One of these parts closes each long side of a fire-rated busway section and carries it between hangers. Zero is mid-length and mid-height on the lining's side face; y runs outwards.

- Core: M6 bolts with 14 mm steel spacers ending at y 0, at z ±100 and x ±100, ±300, ±500, ±700, ±900, ±1,045. They also earth this part.
- Covers: on planes z ±135, M6 bolts at y 20, x 0 to ±1,000 every 200, and ±1,095. Their lips leave 40 mm outwards.
- End brackets: on planes x ±1,117.5, M6 bolts at y 20, z ±80.
- Three stiffeners, 264 mm high and 32 mm deep, are welded on outside.
- Lining fills everything inside y 0, so bolts must be reached from outside.
- Load: half of 226 kg spread over 2.6 m, hangers 2 m apart, plus a 900 N fitter.
- IP54; 120 minutes of fire.
- 2,000 a year.

The bolts must be reached from outside a packed lining, so this is a shallow tray with its flat web on the lining and all four flanges turned outwards. Cover, bracket and side bolts then have their heads or nuts in the open tray.

It is laser-cut and bent from 2.5 mm DC01. At 2,000 a year, dies for a part over 2 m long would not pay. The corners are welded shut to keep water out, and the fire coating is masked where the spacers earth the shell.

The 270 mm web makes it a deep beam. With the fitter's whole weight on one side, the moment is 426 N/m × 2² / 8 + 900 × 2 / 4 = 663 N·m. On about 48,000 mm³ at the cover bolt holes that is 14 MPa, so ordinary soft steel is enough.

The flanges are 36 mm deep, which keeps them 4 mm inside the cover lips.

CAD program (build123d, mm):

```python
"""Side channel, lying on its web: here z runs outwards and y over the height."""

from build123d import *

SHELL = SHELL_T, SHELL_R = 2.5, 2.5  # sheet and inside bend radius
BODY_L = 2240
BODY_H = 275
SIDE_L, SIDE_H, SIDE_FLANGE = BODY_L - 2 * SHELL_T, BODY_H - 2 * SHELL_T, 36
CORNER_RELIEF, CORNER_SEAM = 5.5, 0.25  # the corners are welded shut and dressed; the beads are not drawn
BRACKET_HOLE_Z = 80
LINING_W = 100
HOLE = 6.6
PITCH = 200
ROW_X = [PITCH * i for i in range(-5, 6)]
COVER_END_X, SIDE_END_X = 1095, 1045
COVER_BOLT_X = [-COVER_END_X, *ROW_X, COVER_END_X]
SIDE_BOLT_X = [-SIDE_END_X, *[x + PITCH / 2 for x in ROW_X[:-1]], SIDE_END_X]
COVER_BOLT_Y = 70
SIDE_BOLT_Z = 100


def both(size):
    return -size, size


def folded(sheet, *corners):
    """Section of a bent sheet, from the corners of its outside taken anticlockwise."""
    thickness, radius = sheet
    with BuildSketch() as section:
        with BuildLine():
            FilletPolyline(*corners, radius=radius + thickness)
            offset(amount=thickness, side=Side.LEFT)
        make_face()
    return section.sketch


def channel(sheet, width, depth):
    """U section with its back on the sketch's x axis."""
    return folded(sheet, (-width / 2, depth), (-width / 2, 0), (width / 2, 0), (width / 2, depth))


with BuildPart() as side:
    with BuildSketch(Plane.YZ):
        add(channel(SHELL, SIDE_H, SIDE_FLANGE))
    extrude(amount=SIDE_L / 2 - CORNER_RELIEF, both=True)
    with BuildSketch(Plane.XZ):  # end flanges
        add(channel(SHELL, SIDE_L, SIDE_FLANGE))
    extrude(amount=SIDE_H / 2 - CORNER_RELIEF, both=True)
    with BuildSketch(Plane.XY.offset(CORNER_RELIEF)):  # the flanges meet edge to edge
        Rectangle(SIDE_L, SIDE_H - 2 * (SHELL_T + CORNER_SEAM))
        Rectangle(SIDE_L - 2 * (SHELL_T + CORNER_SEAM), SIDE_H)
        Rectangle(SIDE_L - 2 * SHELL_T, SIDE_H - 2 * SHELL_T, mode=Mode.SUBTRACT)
    extrude(amount=SIDE_FLANGE - CORNER_RELIEF)
    with Locations([(x, y) for x in SIDE_BOLT_X for y in both(SIDE_BOLT_Z)]):
        Hole(HOLE / 2)
    with Locations(Plane.XZ), Locations([(x, COVER_BOLT_Y - LINING_W / 2) for x in COVER_BOLT_X]):
        Hole(HOLE / 2)
    with Locations(Plane.YZ), Locations([(y, COVER_BOLT_Y - LINING_W / 2) for y in both(BRACKET_HOLE_Z)]):
        Hole(HOLE / 2)

result = side.part
```
